- A lift gearmotor hangs on the shaft that it turns. This part keeps its housing from turning with it.
- Datum: the shaft's axis and the gearbox's side face.
- Gearbox: four M8 threads on a 72 mm square round the axis. A hollow shaft of 45 mm stands 2 mm out of the face and turns.
- Frame: a horizontal lug, 10 thick, lies 184 to 194 below the axis. Its notch is 40.4 wide and runs 14 out from the gearbox's face.
- Peak torque 320 N·m, in either direction.
- The gearbox must be free to follow small errors of the shaft; nothing may clamp it to the frame.
- The frame's floor is 205 below the axis.
- It is lowered in from above together with the shaft. Indoors, under covers.
- 120 a year.

The arm must resist turning and nothing else, so its end only floats in the notch. A 40 mm tongue has 0.4 mm of play sideways, and the 8 mm plate leaves 6 mm in the notch's depth.

At a lever of 189 mm, 320 N·m push on the lug with 1.7 kN. Over 8 × 10 mm of contact that is 21 MPa. The plate tapers from 100 mm at the gearbox to the tongue, roughly as the bending moment falls; the stress stays below about 30 MPa, screw holes included, so plain S235 is ample.

The tongue's sides are parallel from 170 to 196 below the axis, which covers the lug. The tip ends at 200, 5 mm above the floor, and its corners are bevelled to find the notch from above.

A 50 mm hole clears the turning hollow shaft, and four 9 mm holes take the screws. It is one flat laser-cut piece, zinc plated.

The model, in FreeCAD:

```python
"""Torque arm."""

import FreeCAD as App
import Part
from FreeCAD import Vector

CLEAR = {3: 3.4, 4: 4.5, 5: 5.5, 6: 6.6, 8: 9, 10: 11, 12: 12.5}  # clearance holes


def corners(x, y):
    return [(x, y), (-x, y), (-x, -y), (x, -y)]


LIFT_BOX_SCREWS = corners(36, 36)
ARM_T = 8
ARM_L = 200
ARM_TONGUE = 40


def holes(shape, d, places, reach=30):
    """Holes that run reach to both sides of their places."""
    return shape.cut([Part.makeCylinder(d / 2, 2 * reach, Vector(x, y, -reach)) for x, y in places])


half = [(50, -30), (ARM_TONGUE / 2, 30 - ARM_L), (ARM_TONGUE / 2, 4 - ARM_L), (ARM_TONGUE / 2 - 3, -ARM_L)]
plate = Part.makeBox(100, 100, ARM_T, Vector(-50, -50, 0))
plate = plate.makeFillet(14, [e for e in plate.Edges if e.BoundBox.ZLength > ARM_T / 2])

points = [Vector(-x, y, 0) for x, y in half] + [Vector(x, y, 0) for x, y in half[::-1]]
tongue = Part.Face(Part.makePolygon(points + points[:1])).extrude(Vector(0, 0, ARM_T))

arm = plate.fuse(tongue).removeSplitter()
arm = holes(arm, 50, [(0, 0)])
arm = holes(arm, CLEAR[8], LIFT_BOX_SCREWS)

result = arm
Part.show(result)
```
